A motor's front bearing sits in a blind seat and has to be clamped from the rear, where no tool can reach once the rotor is in. Distances run rearward from the bearing's rear face.

- Bearing: 85 x 130 x 22. Clamp the outer ring only, which is 118 inside; the inner ring turns
- The 130 mm seat continues for 2 mm, then opens into a pocket 178 across
- Six M5 screws come through from the front on a 143 circle and reach 11.5
- Shaft through the middle: 92 across, turning at 2000 rpm
- Winding leads begin at 15
- Axial push up to 1.2 kN either way
- Nothing may work loose
- 400 a year

Since the screws come from the front, this ring has to be the nut. It is turned from S235 tube, tapped with six M5 threads 8 mm long, and blackened. The screws go in with thread lock, so that they can't work loose.

A nose of 129.9 mm enters the bearing seat. It is 2.6 mm long where the seat has only 2 mm left, so 0.6 mm stays open behind the flange face and the screws clamp the bearing, not the casting. Inside the nose a relief of 121 mm, 1 mm deep, keeps the ring off the turning inner race.

The outside is 158 mm, leaving 5 mm of steel beyond the threads and 10 mm all round in the pocket. The bore is 94, so it clears the shaft by 1 mm and also hinders grease on its way to the windings. At 10.6 mm overall it stops about 4 mm short of their leads.

The part in build123d (millimetres):

```python
"""Bearing retainer. Its nose enters the bearing seat and clamps the outer ring."""

from math import cos, radians, sin
from build123d import *

EDGE = 0.5
RETAINER_PCD = 143
RETAINER_SCREWS = 6
BEARING_SHOULDER_D = 121
FRONT_BEARING = (85, 130, 22)
RETAINER_OD, RETAINER_ID, RETAINER_T, RETAINER_NOSE, RETAINER_RELIEF = 158, 94, 8, 2.6, 1


def polar(r, angle):
    return r * cos(radians(angle)), r * sin(radians(angle))


def circle_of(pcd, count, start=0):
    return [polar(pcd / 2, start + k * 360 / count) for k in range(count)]


RETAINER_HOLES = circle_of(RETAINER_PCD, RETAINER_SCREWS)


def half_section(points):
    """A sketch to revolve about z, from (radius, z) corners."""
    with BuildSketch(Plane.XZ) as section:
        Polygon(*points, align=None)
    return section.sketch


def turned(outside, inside=None):
    """The half section between two profiles that run from front to rear; solid if there is no inner one."""
    return half_section([*outside, *reversed(inside or [(0, outside[0][1]), (0, outside[-1][1])])])


RETAINER_NOSE_D = FRONT_BEARING[1] - 0.1
RETAINER_L = RETAINER_NOSE + RETAINER_T
RETAINER_OUTSIDE = [(RETAINER_NOSE_D / 2 - EDGE, 0), (RETAINER_NOSE_D / 2, EDGE), (RETAINER_NOSE_D / 2, RETAINER_NOSE), (RETAINER_OD / 2 - EDGE, RETAINER_NOSE),
                    (RETAINER_OD / 2, RETAINER_NOSE + EDGE), (RETAINER_OD / 2, RETAINER_L - EDGE), (RETAINER_OD / 2 - EDGE, RETAINER_L)]
RETAINER_INSIDE = [(BEARING_SHOULDER_D / 2, 0), (BEARING_SHOULDER_D / 2, RETAINER_RELIEF), (RETAINER_ID / 2, RETAINER_RELIEF),
                   (RETAINER_ID / 2, RETAINER_L - EDGE), (RETAINER_ID / 2 + EDGE, RETAINER_L)]

with BuildPart() as retainer:
    revolve(turned(RETAINER_OUTSIDE, RETAINER_INSIDE), Axis.Z)
    with Locations(*RETAINER_HOLES):
        Hole(5 / 2)

result = retainer.part
```
